This piece holds a laser diode and its two lenses on one axis and takes 13 W of heat out of the diode. Measure z upward from its lower end, where the light leaves.

It goes up into a heat sink with a 16 mm bore, whose lower face is at z = 3. An M3 grub screw presses from the side at z = 21. A moulded cone below leaves 20 mm of diameter at z = 0.

The diode's flange is 9 mm across and 1.5 mm thick, and its underside belongs at z = 32. The can below it is 6.5 mm across. A threaded ring, M12 x 0.5, clamps the flange from above; its nose is 8.6 mm across and 1.5 mm long, and its top is at z = 40. Both lens cells are M9 x 0.5 and go in from below: one fills z = 10.8 to 16.8, the other starts at 9.7 and leaves the lower end. Both are focused by turning. 4,000 a year.

Thirteen watts from a 9 mm flange make this a heat path first, so I choose copper. It's round with threads on one axis, so it's turned.

The outside is 15.96 mm. That leaves a film of paste 0.02 mm thick in the 16 mm bore, along 37 mm of length. A flange, 18 mm across and 3 mm thick, stops against the heat sink and fixes the height.

The diode sits in a 9.05 mm pocket, 1.2 mm deep. Its flange stands 0.3 mm proud, so the ring's nose clamps the diode and not the copper. The M12 thread above runs 5.8 mm down from the top. Outside, pocket and this thread are cut in one chucking, which keeps the diode central.

From below, the M9 thread runs 19 mm up. The upper cell ends at 16.8 mm, so 2.2 mm remain for focusing. Between thread and diode a 7 mm bore passes the can and the light.

CAD program (FreeCAD, mm):

```python
"""Diode barrel. The flange is at the bottom; collimator and lens screw in from below, the diode and its retainer go in from above."""

import FreeCAD as App
import Part
from FreeCAD import Vector

LEAD_IN = 0.4
EDGE_BREAK = 0.3
BARREL_L, BARREL_D, BARREL_FLANGE_D, BARREL_FLANGE = 40, 15.96, 18, 3
LENS_THREAD, LENS_PITCH, LENS_TAP, BEAM_BORE = 9, 0.5, 19, 7
DIODE_D = 9
DIODE_PLAY = 0.05
DIODE_SEAT = 32
DIODE_SEAT_DEEP = 1.2
RETAINER_THREAD = 12
RETAINER_PITCH = 0.5
RETAINER_TAP = 5.8
LENS_CORE_L = LENS_TAP + 2


def half_section(corners):
    """Corners (radius, height), ready to revolve about Z."""
    points = [Vector(x, 0, z) for x, z in corners]
    return Part.Face(Part.makePolygon(points + points[:1]))


r, flange, core, seat = BARREL_D / 2, BARREL_FLANGE_D / 2, (LENS_THREAD - LENS_PITCH) / 2, (DIODE_D + DIODE_PLAY) / 2
thread, top_core, thread_end, floor = RETAINER_THREAD / 2, (RETAINER_THREAD - RETAINER_PITCH) / 2, BARREL_L - RETAINER_TAP, DIODE_SEAT + DIODE_SEAT_DEEP
barrel = half_section([(LENS_THREAD / 2, 0), (flange - LEAD_IN, 0), (flange, LEAD_IN), (flange, BARREL_FLANGE), (r, BARREL_FLANGE), (r, BARREL_L - LEAD_IN),
                       (r - LEAD_IN, BARREL_L), (thread, BARREL_L), (thread, thread_end), (top_core, thread_end), (top_core, floor), (seat + EDGE_BREAK, floor),
                       (seat, floor - EDGE_BREAK), (seat, DIODE_SEAT), (BEAM_BORE / 2, DIODE_SEAT), (BEAM_BORE / 2, LENS_CORE_L), (core, LENS_CORE_L), (core, LENS_TAP),
                       (LENS_THREAD / 2, LENS_TAP)]).revolve(Vector(0, 0, 0), Vector(0, 0, 1), 360)

result = barrel
Part.show(result)
```
